Behind a patient lift's carriage turns an upright 20 mm ball screw, and this part keeps the therapist's fingers and clothes off it from the sides and the back. Heights are from the floor, and other sizes from the screw's axis. It screws to two faces 45 mm behind the axis, each with M4 threads at ±14 mm: a deck at 497 mm and a bearing block at 1,372, just under a beam at 1,380.

The nut's bracket, 60 mm wide and reaching 22 behind the axis, travels inside and is held from the front. An electrics box with a brake 84 mm across fills the space up to 577 mm; the brake's 6 mm lever points backward at 548 and swings 5° up. Two M8 proximity switches face the bracket's left side, 15 mm behind the axis, at 646 and 1,243, and their cable runs down the back. 50 a year.

Nothing but touch loads this part, so it is thin sheet: 1.2 mm of 5052, laser-cut and folded twice to a channel 72 mm wide. That leaves 4.8 mm beside the bracket. The flanges reach 11 mm ahead of the axis and so cover the screw's flanks; the front stays open for the carriage.

The channel starts at 580 mm, above the box. Below that only a flat tongue 44 mm wide goes on to the deck, because the brake is too wide for the flanges. A slot in the tongue lets the lever through and gives it its swing.

The left flange has two 8.2 mm holes for the switches, and the web three holes for clinch nuts that take the cable's clips. The channel is too long to tumble, so its cut edges are brushed by 0.3 mm on both faces before folding.

The model, in CadQuery:

```python
"""Screw guard. Heights count from the floor; the screw's axis stands at x = 0, y = -25. +x is left, and +y is the back."""

import math
import cadquery as cq

CLEAR = {3: 3.4, 4: 4.5, 5: 5.5, 6: 6.6, 8: 9, 10: 11}  # ISO 273, medium
CLINCH_HOLE = 5.4  # self-clinching nut M4
RIVET_NUT_HEAD = 1


def both(half, middle=0):
    return (middle - half, middle + half)


BEAM_H = 70
POST_Y = -25
BEAM_Z = 1415
BEAM_UNDER = BEAM_Z - BEAM_H / 2
HOLDER_Z = (503, 577)
DECK_Y = (-62, 20)
DECK_Z = (HOLDER_Z[0] - 12, HOLDER_Z[0])
DECK_MID = sum(DECK_Z) / 2
BUMPER_H = 12
ROD_HEAD = (64, 36, 13)
ROD_TOP = BEAM_UNDER - RIVET_NUT_HEAD
SUPPORT_FLANGE = 15
BRAKE_PLATE = 10
BRAKE_Z = DECK_Z[1] + SUPPORT_FLANGE + BRAKE_PLATE
RELEASE_Z = BRAKE_Z + 20
RELEASE_D = 6
RELEASE_ANGLE = 5
TOP_BLOCK = (52, 16)
GUARD_HALF, GUARD_FRONT, GUARD_Z, GUARD_SCREW = 36, -36, (580, 1378), 14
GUARD_SCREW_Z, GUARD_CLIP_X, GUARD_CLIP_Z = (DECK_MID, BEAM_UNDER - TOP_BLOCK[1] / 2), 4, (610, 900, 1170)
PANEL, BEND_R = 1.2, 2
SHEET_BREAK = 0.3  # the panels' cut edges are brushed so far on both faces before they are folded
CARRIAGE_Z = 1025
BUSH_Z = (-73, 127)  # foot and top of the carriage's guide blocks, from its middle; they end its travel
LIFT_RANGE = (HOLDER_Z[1] + BUMPER_H - CARRIAGE_Z - BUSH_Z[0], ROD_TOP - ROD_HEAD[2] - BUMPER_H - CARRIAGE_Z - BUSH_Z[1])
LIMIT_Z = (CARRIAGE_Z + LIFT_RANGE[0] - 16, CARRIAGE_Z + LIFT_RANGE[1] + 16)
LIMITS = [(-10, z) for z in LIMIT_Z]  # y and z


def upright(half, y, z, radius):
    """A block across the middle, its two back corners rounded."""
    return (
        cq.Workplane("XY", origin=(0, sum(y) / 2, z[0]))
        .rect(2 * half, y[1] - y[0])
        .extrude(z[1] - z[0])
        .edges("|Z and >Y")
        .fillet(radius)
    )


back = DECK_Y[1] + PANEL
height = GUARD_Z[1] - GUARD_Z[0]

# the folded channel, open to the front, and the tab below its web
guard = upright(GUARD_HALF, (GUARD_FRONT, back), GUARD_Z, BEND_R + PANEL).cut(
    upright(GUARD_HALF - PANEL, (GUARD_FRONT, DECK_Y[1]), GUARD_Z, BEND_R)
)
tab = (
    cq.Workplane("XY", origin=(0, DECK_Y[1] + PANEL / 2, DECK_Z[0]))
    .rect(2 * (GUARD_SCREW + 8), PANEL)
    .extrude(GUARD_Z[0] - DECK_Z[0])
)
guard = guard.union(tab)

# break the cut outline on both faces, but neither the bend lines nor the edges across the sheet
guard = (
    guard.edges()
    .filter(lambda e: e.Length() > 2 * PANEL and not (e.Length() > height - 1 and e.Center().y > 0))
    .chamfer(SHEET_BREAK)
)

# the way of the brake's lever through the web
tilt = math.radians(RELEASE_ANGLE)
top = round(RELEASE_Z + (back - POST_Y) * math.tan(tilt) + RELEASE_D / 2 / math.cos(tilt), 1)
slot_z = (RELEASE_Z - RELEASE_D / 2 - 1, top + 1)
web = cq.Workplane("XZ", origin=(0, back, 0))
release_slot = (
    web.center(0, sum(slot_z) / 2)
    .rect(RELEASE_D + 2, slot_z[1] - slot_z[0])
    .extrude(PANEL)
    .edges("|Y")
    .fillet(2.5)
)
guard = guard.cut(release_slot)

# screws and clips in the web
screws = [(x, z) for x in both(GUARD_SCREW) for z in GUARD_SCREW_Z]
clips = [(GUARD_CLIP_X, z) for z in GUARD_CLIP_Z]
for spots, d in ((screws, CLEAR[4]), (clips, CLINCH_HOLE)):
    guard = guard.cut(web.pushPoints(spots).circle(d / 2).extrude(PANEL))

# limit switches in the left flange
guard = guard.cut(
    cq.Workplane("YZ", origin=(GUARD_HALF, 0, 0)).pushPoints(LIMITS).circle(8.2 / 2).extrude(-PANEL)
)

result = guard
```
